A 5-inch quadcopter carries each motor on an arm that pilots replace after a crash. Positions are in mm from the frame's centre, for one corner.

- Motor axis at (66.5, 90.7); the arm runs in from it at 57 degrees to the x axis. The motor has four M3 threads on a 16 to 19 circle.
- Plates clamp the root from above and below; their edge is 83 from the motor axis.
- M3 screws pass at (7, 19) and (15.25, 15.25). A third passes at (25.5, 12.3) or (24.3, 14.3), depending on the corner.
- The root butts on x = 0 from y = 17.5 to 23.7, on a key's face from (0, 17.5) to (2.5, 15) and its flat at x = 3.5, and on y = 0 up to x = 11.5.
- A soft peg, 4.6 across, presses in 13 outboard of the motor axis.
- Thrust is 16 N upward. One shape must serve all corners.
- 6,000 a year.

Thrust bends the arm as a cantilever, and the butting faces must stop it swinging. A flat piece can be turned over for the mirrored corners, so I rout it from 5 mm phenolic laminate with one outline.

The shank grows from about 9 mm wide behind the motor pad to 11.4 mm at 70 mm from the axis, then flares into the root with radii of 27 and 30. Stress at 70 mm is 16 x 70 / (11.4 x 25 / 6) = 24 MPa, against some 100 MPa for the sheet.

Stiffness falls short. With a modulus of 7 GPa the tip rises about 4 mm at full thrust, so arms in this sheet are not cleared to fly; only those in carbon-epoxy of the same thickness may.

Slots fit both motor circles. A short slot in the root covers both places of the third screw. The peg's hole is 4.4, which gives it 0.2 of squeeze.

The part in CadQuery (millimetres):

```python
"""Arm: origin on the motor's axis, X outward along the arm, underside at Z = 0. One arm serves all four corners: two are turned over."""

import math
import cadquery as cq

ARM_T = 5
M3_CLEAR = 3.2
STACK = 30.5  # flight controller and speed controller, 30.5 x 30.5 M3
ARM_SCREW = (7, 19)
POST_X = 24.3  # the screws in the middle standoffs, behind the centre
POST_Y = 14.3
LEG_X = 25.5  # the screws in the cheeks' legs, ahead of the centre
CAMERA_W = 20  # between the cheeks, the side plates that hold the camera
CHEEK_T = 4.6
CHEEK_Y = (CAMERA_W + CHEEK_T) / 2
WHEELBASE = 225
MOTOR_PITCH = 133  # front to rear: 5 inch propellers (127) pass 6 apart, 5.1 inch ones (129.5) 3.5
MOTOR = (MOTOR_PITCH / 2, math.sqrt(WHEELBASE**2 - MOTOR_PITCH**2) / 2)
ARM_ANGLE = 57
TIP = 20.3
PAD_LOBES = [(6.8, 10.7, 4), (-2, 8.9, 7), (-12.2, 11, 4)]
NECK = (-15.5, 4.6, 5)
MOTOR_CIRCLES = (16, 19)  # 22xx and 23xx motors, four M3 on a 16 to 19 circle
SHAFT_HOLE = 7.5
PEG_X, PEG_HOLE = 13, 4.4
WAIST_Y = 23.7
CLAMP_X = 29.3
KEY_TIP, KEY_SHOULDER, KEY_HUB = 17.5, (2.5, 15), (3.5, 2.5)
TONGUE_X, ROOT_Y = 11.5, 8.6  # a tongue runs on to the centre line, 26 inside the clamp's edge
ROOT = [(15.4, WAIST_Y, 27), (0, WAIST_Y, 0), (0, KEY_TIP, 0), (*KEY_SHOULDER, 2), (13.5, 11.2, 2), (*KEY_HUB, 0.8), (KEY_HUB[0], 0, 0.5),
        (TONGUE_X, 0, 1), (19.5, ROOT_Y, 4), (CLAMP_X, ROOT_Y, 3), (CLAMP_X, 23.5, 30)]


def mirrored(corners):
    return [(x, -y, *r) for x, y, *r in reversed(corners)]


def profile(corners):
    """A closed outline with rounded corners, each given as x, y and radius."""
    points = [cq.Vector(x, y) for x, y, _ in corners]
    outline = cq.Workplane("XY")
    for i, (_, _, radius) in enumerate(corners):
        corner = points[i]
        back = (points[i - 1] - corner).normalized()
        ahead = (points[(i + 1) % len(points)] - corner).normalized()
        half = back.getAngle(ahead) / 2
        setback = radius / math.tan(half)
        start = corner + back * setback
        outline = outline.lineTo(start.x, start.y) if i else outline.moveTo(start.x, start.y)
        if radius:
            middle = corner + (back + ahead).normalized() * (radius / math.sin(half) - radius)
            end = corner + ahead * setback
            outline = outline.threePointArc((middle.x, middle.y), (end.x, end.y))
    return outline.close()


def on_arm(x, y, *radius):
    """A point of the frame in the rear right arm's own axes."""
    dx, dy = x - MOTOR[0], y - MOTOR[1]
    c, s = math.cos(math.radians(ARM_ANGLE)), math.sin(math.radians(ARM_ANGLE))
    return (dx * c + dy * s, dy * c - dx * s, *radius)


ARM_OUTLINE = [(TIP, 0, 0.8), *PAD_LOBES, NECK, *[on_arm(*c) for c in ROOT], *mirrored([*PAD_LOBES, NECK])]

# a cheek's screw stands at one end of this slot and a standoff's at the other
leg, post = cq.Vector(*on_arm(LEG_X, CHEEK_Y)), cq.Vector(*on_arm(POST_X, POST_Y))
middle, span = (leg + post) / 2, post - leg

result = (
    profile(ARM_OUTLINE)
    .extrude(ARM_T)
    .faces(">Z")
    .workplane()
    .hole(SHAFT_HOLE)
    .pushPoints([(PEG_X, 0)])
    .hole(PEG_HOLE)
    .pushPoints([on_arm(*ARM_SCREW), on_arm(STACK / 2, STACK / 2)])
    .hole(M3_CLEAR)
    .polarArray(sum(MOTOR_CIRCLES) / 4, 45, 360, 4)
    .slot2D((MOTOR_CIRCLES[1] - MOTOR_CIRCLES[0]) / 2 + M3_CLEAR, M3_CLEAR)
    .cutThruAll()
    .pushPoints([(middle.x, middle.y)])
    .slot2D(span.Length + M3_CLEAR, M3_CLEAR, math.degrees(math.atan2(span.y, span.x)))
    .cutThruAll()
)
```
